A spring-loaded pin reports that a wafer cassette is seated. This part is the pin's head, which the cassette's crossbar presses down. The stem below is 4 across with an M2 thread in its end, and a spring 6.5 across pushes up round it with under 2 N. Both pass through a 9 hole in a steel deck. With the cassette seated, the crossbar is 2.5 above the deck, and the head must not hold it up. Pressed further, by a thumb or a misplaced cassette with up to 100 N, the head itself has to stop on the deck. It touches the cassette at every loading and must neither scratch it nor shed particles. Yearly need: 150.

Contact with a plastic cassette calls for a smooth, soft face, so the cap is turned from natural acetal rod.

Thickness is the size that matters. At 2 mm the cap still has 0.5 left above the deck when the crossbar is at its seated 2.5, so the cap never bottoms under a seated cassette.

At 11 across, the cap overlaps the 9 hole by 1 all round and lands on that ring. With 100 N the pressure is 100 / (π/4 × (11² − 9²)) = 3.2 MPa, which acetal bears easily. The same face covers the 6.5 spring.

One countersunk M2 screw joins cap and stem. The countersink is cut wide enough for the head to lie 0.2 below the surface, so only acetal meets the crossbar. A 0.5 chamfer takes the sharp edge off the rim.

The part in CadQuery (millimetres):

```python
"""Plunger cap."""

import cadquery as cq

CLEAR = {2: 2.4, 2.5: 2.9, 3: 3.4, 4: 4.5, 5: 5.5, 6: 6.6}
SUNK_HEAD = {2: (4.48, 1.3), 2.5: (5.6, 1.5), 3: (6.72, 2), 4: (8.96, 2.5)}  # ISO 10642: across, key
LEAD_IN = 0.5
HEAD_BELOW = 0.2
PLUNGER_D = 11
PLUNGER_CAP_T = 2

d = PLUNGER_D
high = PLUNGER_CAP_T
m = 2
lead = LEAD_IN

button = (
    cq.Workplane("XY")
    .circle(d / 2)
    .extrude(high)
    .faces(">Z")
    .edges()
    .chamfer(lead)
    .faces(">Z")
    .workplane(origin=(0, 0, high))
    .cskHole(CLEAR[m], SUNK_HEAD[m][0] + 2 * HEAD_BELOW, 90)
)

result = button
```
